- Side wall of the shell round an oven's lagged chamber. Each oven has one on the left and one on the right: 600 a year.
- Datum, mm: x inward from the outer face, y back from the oven's front, z up from the lower cabinet's top.
- Lower cabinet: z 0; 4.2 mm tapping screws rise at x 15, y 175, 400, 625.
- Front frame: ends at y 140 with a lip, x 0 to 16.
- Roof: underside z 678.5. A stiffener below it starts at x 23, and its rear flange at x 24.
- Rear cover: seats at y 667.5; screws x 15, z 39, 339, 639.
- Lagging: from x 33.
- On the left, an M4 earth stud at x 15, y 650, z 0.
- Load: 250 N forward pull at the shell's top; the shell would tip about y 85.
- Outside is wiped with 70% ethanol.

One piece can serve both sides if it works either way up. Turned half round about the front-to-back axis, a left wall becomes a right one. So top and bottom flanges have the same screw holes. Only one has the earth stud's hole, which comes to the bottom on the left and to the top on the right. The roof hides the spare ones.

The wall is a shallow pan of 1.5 mm DC01, 527.5 mm deep and 678.5 mm high, laser cut, folded, and powder coated after welding. Flanges on all four edges stiffen it and give each neighbour a flat seat: frame and roof are welded on, cabinet and rear cover are screwed.

The flanges are 22 mm wide. That leaves 7 mm inside the screw line and stops 1 mm short of the roof's stiffener.

The 250 N pull tries to lift the shell's rear. If only the rearmost screw on each side held, it would carry 250 x 678.5 / (2 x 540) = 157 N. The screws cut their threads in 3.3 mm holes.

CAD program (CadQuery, mm):

```python
"""Upper side, drawn as the right wall.

x runs outward from the oven's middle (the outer face is at 335), y back from its front, z up from the wall's mid-height.
"""

import cadquery as cq

HALF, DEPTH, HEIGHT = 335, 669, 1500
T = 1.5
BACK = DEPTH - T
FLANGE, FLANGE_SCREW = 22, HALF - 15
PILOT = 3.3
WAIST = 820
SEAM_Y = 140
UPPER_H = HEIGHT - T - WAIST
WIDTH = BACK - SEAM_Y
BOND_Y = 650


def block(x, y, z):
    """A box from the flanges' free edges toward the web, centred on the sheet in y and z."""
    return (
        cq.Workplane("XY", origin=(HALF - FLANGE, (SEAM_Y + BACK) / 2, 0))
        .box(x, y, z, centered=(False, True, True))
    )


# web with the bottom and top flanges; the inside radius is T
side = (
    block(FLANGE, WIDTH - 4 * T, UPPER_H).edges("|Y and >X").fillet(2 * T)
    .cut(block(FLANGE - T, WIDTH - 4 * T, UPPER_H - 2 * T).edges("|Y and >X").fillet(T))
)

# web with the front and back flanges
side = side.union(
    block(FLANGE, WIDTH, UPPER_H - 4 * T).edges("|Z and >X").fillet(2 * T)
    .cut(block(FLANGE - T, WIDTH - 2 * T, UPPER_H - 4 * T).edges("|Z and >X").fillet(T))
)

# closed corners: one flange laps the other's edge
LAP = FLANGE - 2 * T
side = side.union(
    block(LAP, WIDTH - 2 * (T + 0.2), UPPER_H).cut(block(LAP, WIDTH, UPPER_H - 2 * T))
).union(
    block(LAP, WIDTH, UPPER_H).cut(block(LAP, WIDTH - 2 * T, UPPER_H))
)

# shell screws, in both flanges: one piece serves both sides
side = side.cut(
    cq.Workplane("XY")
    .pushPoints([(FLANGE_SCREW, y) for y in (175, 400, 625)])
    .circle(PILOT / 2)
    .extrude(UPPER_H, both=True)
)

# bond stud
side = side.cut(
    cq.Workplane("XY")
    .center(FLANGE_SCREW, BOND_Y)
    .circle(4 / 2)
    .extrude(UPPER_H)
)

# upper cover screws
side = side.cut(
    cq.Workplane("XZ", origin=(0, BACK, 0))
    .pushPoints([(FLANGE_SCREW, z) for z in (-300, 0, 300)])
    .circle(PILOT / 2)
    .extrude(2 * T, both=True)
)

result = side
```
